A single-sided circuit board has a ground path that must cross other tracks. We need one jumper to take it over the component side.

The board is 1.6 mm thick, with copper underneath only. The jumper goes into two 0.8 mm holes, 10.16 mm apart, and is soldered below. Leads on this board are clipped 0.8 mm under the copper face. Beyond one hole, in line with the jumper, a pin header begins 1.27 mm from the hole's centre. A chip socket runs alongside, 2.5 mm from the line through the holes.

It carries one small motor's current, up to 0.5 A at 3 to 4.2 V, so its voltage drop should be negligible. The board is used dry and indoors.

The top of the board has no copper, so the jumper needs no insulation. A staple of 0.6 mm copper wire slips into the 0.8 mm holes with room for solder. It is tinned so that it solders readily.

About 20 mm of this wire has 1.2 milliohm, so 0.5 A loses 0.6 mV. Thinner wire would carry the current too, but this one keeps its shape while the board is turned over for soldering.

The legs stand 10.16 mm apart and reach 2.4 mm below the board's top face: 1.6 mm through the laminate and 0.8 mm for the joint. Both corners are bent to a 1 mm radius on the wire's centreline. The bridge runs 3 mm above the board; nothing fixes that height. The staple stays in one plane, clear of the header and the socket.

CAD program (CadQuery, mm):

```python
"""Wire link."""

import cadquery as cq

BOARD_T = 1.6
GRID = 2.54
LINK_SPAN = 4 * GRID
LINK_D, LINK_H, LINK_BEND_R = 0.6, 3, 1
TAIL = BOARD_T + 0.8  # leads are clipped after soldering

half = LINK_SPAN / 2
path = (
    cq.Workplane("XZ")
    .moveTo(-half, -TAIL)
    .lineTo(-half, LINK_H - LINK_BEND_R)
    .tangentArcPoint((LINK_BEND_R, LINK_BEND_R))
    .lineTo(half - LINK_BEND_R, LINK_H)
    .tangentArcPoint((LINK_BEND_R, -LINK_BEND_R))
    .lineTo(half, -TAIL)
    .wire()
)
link = cq.Workplane("XY", origin=(-half, 0, -TAIL)).circle(LINK_D / 2).sweep(path)

result = link
```
